Beside a diesel engine, under the hood of a wet and gritty dock vehicle, this housing keeps water off the 48 V electronics and carries their heat into the steel deck below. From the centre of its floor (x right, y forward) it takes five upright drivers, 150 mm long and up to 110 mm tall with plugs, at x = -172, -139, -106, -73 and -40 with M5 screws at y = ±68; a distribution block at (-6, 32) and a contactor at (42, 32), each with M5 screws 42 mm fore and aft; and a 96 × 150 mm board at (128, 0) on M3 posts at ±43 and ±70. Cables enter by an 88 × 60 mm grommet at (22, -51) shared with the deck and by five M20 glands in the rear wall at x = -150, -108, 96, 130 and 164, 123 mm up, under a removable lid; 300 a year.

A plastic enclosure would seal but hold the heat in. I fold the box from 1.9 mm DC01 sheet, so each driver stands on steel that lies flat on the deck, and heat leaves through the floor without a fan or a vent.

Inside it measures 384 × 176 mm, which leaves 13 mm at each end of the 150 mm drivers. Walls of 175 mm leave 65 mm over the tallest plug for leads to bend across.

A press brake cannot fold all four walls from one blank: the long ones are 175 mm high and only 176 mm apart, so the first strikes the punch before the second stands square. So the box is made from three laser-cut blanks with all their openings. Floor and end walls are folded as a U. The end walls are 384 mm apart, so at the second bend the rim of the first stays (384 − 175)/√2 = 148 mm from the punch's middle plane. The front and rear walls are flat sheets of 384 × 175 mm that stand on the floor between the end walls, their lower corners rounded by 2 mm to fit the bends.

Each of these sheets is TIG-welded in from outside, down one end, along the floor and up the other, since an open joint would let water in. The seam lies in the wall's outer face, so no bead stands out under the floor, and it is ground flush to let the lid slip on. It is welded in short runs with the floor clamped flat, since a warped floor would lose its contact with the deck.

The floor screws pass through box and deck together, so they clamp the two surfaces that exchange heat. Water that creeps in between box and deck could come up through the 18 screw holes in the floor. So before the box is set down, a thin bead of sealant goes on the deck along the box's outline and round each of the 14 weld nuts under the deck, whose projections leave a gap. The screws and posts go in with thread locker. Four holes near the top of the end walls take the lid's M4 screws from the side and leave the rim clear for a gasket. The holes are 4.5 mm, so an M4 weld nut inside the wall holds each screw. These nuts lie below the gasket, and water can pass through their threads and between their welding projections and the wall. A ring of sealant round each nut shuts the gap, and thread locker, renewed whenever the lid has been off, the thread.

CAD program (build123d, mm):

```python
"""Control box: a folded U with two flat walls welded in. Sealant and thread locker shut its screw holes, and the drivers' heat goes through its floor into the deck. The weld beads are left off"""

import math
from build123d import *

T2 = 1.9
T3 = 3.04
T5 = 4.76
BEND_R = {T2: 2, T3: 3.5, T5: 5}
SIDES = (-1, 1)  # left, right
DECK = 367
BOX_Y = 370
BOX_HALF = (192, 88)
BOX_H = 175
LID_SCREW = (50, 12)
BOX_FLOOR = DECK + T2
GASKET_GAP = 2
LID_Z = BOX_FLOOR + BOX_H + GASKET_GAP
DRIVERS = {"Slew driver": (-172, 100), "Steering driver": (-139, 96), "Lift driver": (-106, 80), "Rotor driver": (-73, 76), "Converter": (-40, 90)}  # x, height
DRIVER_SPAN = 136
CONTACTOR, BUS, CONTACTOR_SPAN = (42, 402), (-6, 402), 84
BOARD_AT = (128, BOX_Y)
BOARD_HOLES = [(x, y) for x in (-43, 43) for y in (-70, 70)]
TRUNK = (22, 319)
TRUNK_SIZE = (88, 60)
BOX_GLANDS = [(x, DECK + 125) for x in (-150, -108, 96, 130, 164)]
BOX_SCREWS = [(x, BOX_Y + s * DRIVER_SPAN / 2) for x, _ in DRIVERS.values() for s in SIDES] \
    + [(x, y + s * CONTACTOR_SPAN / 2) for x, y in (CONTACTOR, BUS) for s in SIDES]
BOARD_POSTS = [(BOARD_AT[0] + x, BOARD_AT[1] + y) for x, y in BOARD_HOLES]


def at(point, z=(0, 0, 1), x=None):
    """A place whose z axis points along z."""
    return Plane(origin=point, z_dir=z, x_dir=x).location


def on_top(points, z, down=False):
    return [at((x, y, z), (0, 0, -1 if down else 1), (1, 0, 0)) for x, y in points]


def holes(places, d, depth, blind=False):
    """Drills into the work from each place; a blind hole ends in the drill's point."""
    profile = [(0, 0, 1.5), (d / 2, 0, 1.5), (d / 2, 0, -depth), (0, 0, -depth - 0.3 * d * blind)]
    drill = Solid.revolve(Face(Wire.make_polygon(profile)), 360, Axis.Z)
    add([place * drill for place in places], mode=Mode.SUBTRACT)


def fold(facets, t, out, parents=None, r=None, gap=0, relief=0):
    """Folded sheet. facets: convex outlines on one skin, each bent from its parent; the metal lies on the side out of the first.
    Free edges stand back by gap, and each bend ends relief short of its corners."""
    r, parents = r or BEND_R[t], parents or range(len(facets) - 1)
    facets = [[Vector(p) for p in f] for f in facets]
    normal = lambda f: (f[1] - f[0]).cross(f[2] - f[1]).normalized()
    sides = lambda f: list(zip(f, f[1:] + f[:1]))
    if normal(facets[0]).dot(Vector(out)) < 0:
        facets[0].reverse()
    back, bends = [[gap] * len(f) for f in facets], []
    for child, parent in enumerate(parents, 1):
        if any(e in sides(facets[parent]) for e in sides(facets[child])):
            facets[child].reverse()
        i, j = next((i, j) for i, e in enumerate(sides(facets[parent])) for j, g in enumerate(sides(facets[child])) if e == g[::-1])
        (a, b), n, m = sides(facets[parent])[i], normal(facets[parent]), normal(facets[child])
        radius = -r if n.cross(m).dot(b - a) > 0 else r + t
        back[parent][i] = back[child][j] = abs(radius) * math.tan(math.radians(n.get_angle(m)) / 2)
        bends.append((parent, i, child, j, radius))
    flats = []
    for f, offsets in zip(facets, back):
        inward = [normal(f).cross(b - a).normalized() for a, b in sides(f)]
        flats.append([])
        for k, corner in enumerate(f):
            c = inward[k - 1].dot(inward[k])
            flats[-1].append(corner + (inward[k - 1] * (offsets[k - 1] - c * offsets[k])
                                       + inward[k] * (offsets[k] - c * offsets[k - 1])) / (1 - c * c))
    solids = [Solid.extrude(Face(Wire.make_polygon(f)), normal(f) * t) for f in flats]
    for parent, i, child, j, radius in bends:
        (a, b), (d, c), n, m = sides(flats[parent])[i], sides(flats[child])[j], normal(flats[parent]), normal(flats[child])
        way = (b - a).normalized()
        a, b = a + way * (max(0, (c - a).dot(way)) + relief), b + way * (min(0, (d - b).dot(way)) - relief)
        solids.append(Solid.revolve(Face(Wire.make_polygon([a, b, b + n * t, a + n * t])), n.get_angle(m), Axis(a + n * radius, n.cross(m))))
    add(solids)


def tray(half_x, half_y, height):
    """The facets of an open box about the origin."""
    base = [(-half_x, -half_y, 0), (half_x, -half_y, 0), (half_x, half_y, 0), (-half_x, half_y, 0)]
    return [base] + [[a, b, (*b[:2], height), (*a[:2], height)] for a, b in zip(base, base[1:] + base[:1])]


local = lambda points: [(x, y - BOX_Y) for x, y in points]
with BuildPart() as p:
    fold(tray(BOX_HALF[0], BOX_HALF[1] + T2, BOX_H)[::2], T2, (0, 0, -1), [0] * 2)  # floor and end walls
    for s, wall in zip(SIDES, tray(*BOX_HALF, BOX_H)[1::2]):  # rear and front walls, flat sheets that stand on the floor
        fold([wall], T2, (0, s, 0))
    holes(on_top(local(BOX_SCREWS), 0), 5.5, T2)
    holes(on_top(local(BOARD_POSTS), 0), 3.4, T2)
    with BuildSketch():
        with Locations(local([TRUNK])):
            RectangleRounded(*TRUNK_SIZE, 12)
    extrude(amount=-T2, mode=Mode.SUBTRACT)
    holes([at((x, -BOX_HALF[1] - T2, z - BOX_FLOOR), (0, -1, 0)) for x, z in BOX_GLANDS], 20.5, T2)
    # Inside each of the lid's holes goes an M4 weld nut with a ring of sealant
    holes([at((s * (BOX_HALF[0] + T2), k * LID_SCREW[0], LID_Z - BOX_FLOOR - LID_SCREW[1]), (s, 0, 0)) for s in SIDES for k in SIDES], 4.5, T2)

result = p.part
```
